A thumb-tilted camera housing on a toy quadcopter is open at the rear. This lid closes it and keeps the camera from sliding back.

Datum: the housing's tilt axis, on the centreline; lens toward -y, z up; mm.

- Housing: rear face at y 7.2, an octagon 19.0 wide and 20.4 high. Inside, the side walls stand at x ±8.47.
- Screw bosses end at y 6.0, at (x, z) = (-5.2, 6.2) and (5.2, -6.2), with 1.1 pilots from there to y 2.3. Screws 1.4 × 4, head 2.7 across and 0.8 high.
- Camera: rear face at y -3.0, centred.
- Its flat cable, 4 wide, leaves to the rear at z -5.
- A frame sill with its top at z -10.3, from y 7.2 to 7.9, stops the lid when the camera is level.
- Screw heads must not stand out behind.
- Load: a thumb's push against that stop.
- Quantity: 200,000 a year.

The lid is a 1 mm octagonal plate in ABS, injection moulded and gated at a side edge. It follows the housing's outline, so its lower edge lands on the sill and ends the tilt.

A 1 mm plate cannot hide a 0.8 mm head and still carry it. Round each screw I add a 4.3 mm pad that reaches forward to the boss at y 6.0, with a 2.9 mm well from behind. That leaves 1 mm under the head, whose top lies 0.4 mm below the rear face. The screw then reaches 3 mm into its boss.

A slim post, 1.6 mm across at its tip, runs 10.2 mm forward to the camera's back. Two lips beside the housing's walls place the lid sideways, with about 0.07 mm of room each. Up and down, the way the sill pushes, only the screws place it: in their 1.6 mm holes it can shift 0.1 mm either way. The cable leaves through a slot of 6 × 1.2 mm.

The part in build123d (millimetres):

```python
"""Pod back."""

from build123d import *

WALL = 1  # covers, in ABS
CLEAR_D = 1.6
WELL_D = 2.9
POD_X, POD_Z, POD_FLAT, POD_SIDE = 9.6, 10.3, 6.2, 6.6
POD_BACK = 7.2
POD_FACE = -9
POD_SCREWS = [(-5.2, 6.2), (5.2, -6.2)]
CAMERA_T = 3
CAMERA_BARREL = 2
SIDES = (1, -1)


def block(x0, x1, y0, y1, z0, z1):
    return Solid.make_box(x1 - x0, y1 - y0, z1 - z0, Plane((x0, y0, z0)))


def pod_section(y, inset):
    x, z, flat, side = POD_X - inset, POD_Z - inset, POD_FLAT - 0.42 * inset, POD_SIDE - 0.42 * inset
    return Wire.make_polygon([(a, y, b) for a, b in [(x, side), (flat, z), (-flat, z), (-x, side), (-x, -side), (-flat, -z), (flat, -z), (x, -side)]])


def along_y(x, z, d, y0, y1, taper=0):
    plane = Plane((x, y0, z), z_dir=(0, 1, 0))
    return Solid.make_cone(d / 2, d / 2 - taper, y1 - y0, plane) if taper else Solid.make_cylinder(d / 2, y1 - y0, plane)


CAMERA_Y = POD_FACE + WALL + CAMERA_BARREL  # front of the camera's square body
POD_WELL = 1.2

with BuildPart() as back:
    add(Solid.make_loft([pod_section(POD_BACK, 0.08), pod_section(POD_BACK + WALL, 0.2)], True))
    # Two lips place it sideways in the body, and a post holds the camera forward
    add([block(s * (POD_X - 1.5 * WALL - 0.2) - WALL / 2, s * (POD_X - 1.5 * WALL - 0.2) + WALL / 2, POD_BACK - 1.2, POD_BACK, -3.5, 3.5) for s in SIDES])
    add(along_y(0, 0, 1.6, CAMERA_Y + CAMERA_T, POD_BACK, -0.15))
    for x, z in POD_SCREWS:
        add(along_y(x, z, WELL_D + 1.4, POD_BACK - POD_WELL, POD_BACK))
        add([along_y(x, z, WELL_D, POD_BACK - POD_WELL + WALL, 12), along_y(x, z, CLEAR_D, 0, 12)], mode=Mode.SUBTRACT)
    add(block(-3, 3, 0, 12, -5.6, -4.4), mode=Mode.SUBTRACT)  # the flat cable leaves here

result = back.part
```
